On the upper-arm cuff of a prosthesis, a dial winds a lace that draws a soft strap tight. This part spreads the lace's pull over the strap.

What it has to do:
- Lie on the strap, whose outside has a radius of 46 mm round the arm, and be sewn to it.
- Turn one lace back on the left and one on the right. Each 0.8 mm lace arrives 87.5 mm above the elbow's axis and leaves 77.5 mm above it.
- Let the wearer unhook the lace by hand, yet keep it on when slack.
- Stay within 55° to each side of the middle of the arm's back, and between 63 and 103 mm above the elbow.
- Have no corner that digs in or snags a sleeve.
- Take a lace tightened by hand, daily, with sweat. We need 60 a year.

Two lace runs 10 mm apart set the main size: a round cleat of 9.2 mm plus one 0.8 mm lace puts both runs on their lines without a kink. The cleats stand 34° to each side, midway between the runs.

Each has a 12.5 mm head, 1.2 mm above the plate. The lace slips under it with 0.4 mm to spare, stays there when slack and can still be lifted over by hand.

The plate is curved to the strap's 46 mm radius, 2 mm thick, 30 mm wide and 96° long, so the pull of two points spreads over the strap. Its corners are rounded to 5 mm. The edges round both its faces and both rims of each head are rounded to 0.5 mm: left square, the rims would snag a sleeve, and the taut lace would bend over sharp ends of the plate. Each head's underside stays flat to 5.75 mm from its centre, and so still covers the lace, which reaches to 5.4 mm. Sintered PA12 makes curve and undercut heads in one piece, and vapour smoothing evens the faces that the lace rubs on. Tumbling would not do: its stones don't get into the 1.2 mm gap under the heads, where the lace bears on the cleat. Without holes the plate could not be sewn to the strap, so a row of eleven 1.5 mm holes runs along each long edge, 3 mm in from the edge and 8° apart. Both rows lie over 5 mm clear of the lace.

CAD program (CadQuery, mm):

```python
"""Lace stay."""

import math

import cadquery as cq

CUFF_R = 50
CUFF_WALL = 4
STAY_X, STAY_ARC, STAY_T, CLEAT_ANGLE, CLEAT_HEAD, CLEAT_T = (68, 98), 96, 2, 34, 12.5, 1.2
DIAL_X = 87.5
LACE_X = 77.5
LACE_D = 0.8
STAY_EDGE = 0.5  # radius of the plate's edges and the heads' rims
STITCH_D, STITCH_IN, STITCH_ANGLES = 1.5, 3, range(-40, 41, 8)  # holes along each long edge, and how far in from it


def radial(x, radius, angle):
    """A frame that looks out from the X axis, at an angle from +Y toward +Z."""
    y, z = math.cos(math.radians(angle)), math.sin(math.radians(angle))
    return cq.Plane(origin=(x, radius * y, radius * z), xDir=(1, 0, 0), normal=(0, y, z))


def post(frame, diameter, start, end):
    """A cylinder along a frame's Z."""
    return cq.Workplane(frame).workplane(offset=start).circle(diameter / 2).extrude(end - start)


PAD_R = CUFF_R - CUFF_WALL
CLEATS = [radial((LACE_X + DIAL_X) / 2, PAD_R + STAY_T, side * CLEAT_ANGLE) for side in (1, -1)]


def band(x0, x1, r0, r1, arc, middle):
    """Part of a ring about X, centred at an angle from +Y."""
    return (
        cq.Workplane("XY")
        .polyline([(x0, r0), (x1, r0), (x1, r1), (x0, r1)])
        .close()
        .revolve(arc, (0, 0, 0), (1, 0, 0))
        .rotate((0, 0, 0), (1, 0, 0), middle - arc / 2)
    )


stay = band(*STAY_X, PAD_R, PAD_R + STAY_T, STAY_ARC, 0)
stay = stay.edges().filter(lambda e: e.geomType() == "LINE" and abs(e.Length() - STAY_T) < 0.01).fillet(5)
stay = stay.edges().filter(lambda e: e.Length() > 2 * STAY_T).fillet(STAY_EDGE)  # round both faces; the taut lace bends over the ends

for seat in CLEATS:  # the lace lies on the outer face and is hooked round these
    stay = stay.union(post(seat, DIAL_X - LACE_X - LACE_D, -1, CLEAT_T))
    stay = stay.union(post(seat, CLEAT_HEAD, CLEAT_T, 2 * CLEAT_T))
stay = (
    stay.edges()
    .filter(lambda e: e.geomType() == "CIRCLE" and abs(e.radius() - CLEAT_HEAD / 2) < 0.01)
    .fillet(STAY_EDGE)  # both rims of each head
)

for x in (STAY_X[0] + STITCH_IN, STAY_X[1] - STITCH_IN):  # it is sewn to the strap through these
    for angle in STITCH_ANGLES:
        stay = stay.cut(post(radial(x, PAD_R, angle), STITCH_D, -1, STAY_T + 1))

result = stay
```
